The suction fan turns at 25,000 rpm and makes 3.8 kPa. Your part closes the inlet side of its impeller and turns with it. All heights are from the pane, all radii from the fan axis.

The impeller is PA6-GF30. Its disc has its underside at z = 64 and carries ten blades reaching from about 16 to 33 mm radius; their free edges will be shaped to suit your face. Air arrives through a fixed funnel, 20 mm bore and 22.8 mm outside, which ends at z = 54.5. The fixed wall round the impeller has a radius of 35.8 mm. The surface below is at z = 48.8 and curves up into the funnel from about 16 mm radius inward. Leakage back past the funnel costs suction. The rotor is balanced after assembly. Quantity: 50,000 a year.

At 34 mm radius the rim runs at 89 m/s, and density times speed squared puts the hoop stress near 11 MPa. Glass-filled nylon carries that, and being the impeller's own material it can be ultrasonically welded to the blades. The part is a plain body of revolution, moulded in a straight pull with the core forming the air side.

The inlet is a short neck of 12 mm radius that reaches down to z = 52.5. It overlaps the funnel by 2 mm with a 0.6 mm gap, which limits the leak without rubbing. A 3.4 mm radius turns the air outward. From there the face rises, so the passage under the disc narrows from about 7 mm at the eye to 4.4 mm at the blade tips.

The wall is 1.4 mm. A step 0.5 mm high just outside the blade tips centres the blades for welding. It leaves the air 3.9 mm at the rim.

CAD program (OpenSCAD, mm):

```openscad
// Impeller shroud.

$fn = 192;

IMPELLER_R = 34;
EYE_R = 12;
SHROUD_LIP_Z = 52.5;
SHROUD_KNEE_Z = 56.8;
SHROUD_RIM_Z = 59.6;
SHROUD_T = 1.4;
WELD_STEP = 0.5;
BLADE_TIP_R = 33;

lip = SHROUD_LIP_Z;
knee = SHROUD_KNEE_Z;
rim = SHROUD_RIM_Z;
t = SHROUD_T;

upper = [[EYE_R, lip], [EYE_R + 0.1, knee], [BLADE_TIP_R + 0.05, rim]];
step = [[BLADE_TIP_R + 0.05, rim + WELD_STEP], [IMPELLER_R, rim + WELD_STEP]];  // centres the blades for welding
lower = [[IMPELLER_R, rim + 0.15 - t], [EYE_R + t + 0.05, knee - t + 0.2], [EYE_R + t - 0.05, lip]];

function unit(v) = v / norm(v);

// Arc of radius r that rounds the middle corner of p, from the first leg to the second
function rounded(p, r, n = 24) =
    let (
        u = unit(p[0] - p[1]),
        v = unit(p[2] - p[1]),
        half = acos(u * v) / 2,
        centre = p[1] + unit(u + v) * r / sin(half),
        s = p[1] + u * r / tan(half) - centre,
        turn = -sign(cross(u, v)) * (180 - 2 * half)
    )
    [for (i = [0:n])
        let (a = turn * i / n)
        centre + [s[0] * cos(a) - s[1] * sin(a), s[0] * sin(a) + s[1] * cos(a)]];

module section() {
    polygon(concat(
        [upper[0]], rounded(upper, 3.4), [upper[2]],
        step,
        [lower[0]], rounded(lower, 3.4 - t), [lower[2]]
    ));
}

module shroud() {
    rotate_extrude() section();
}

shroud();
```
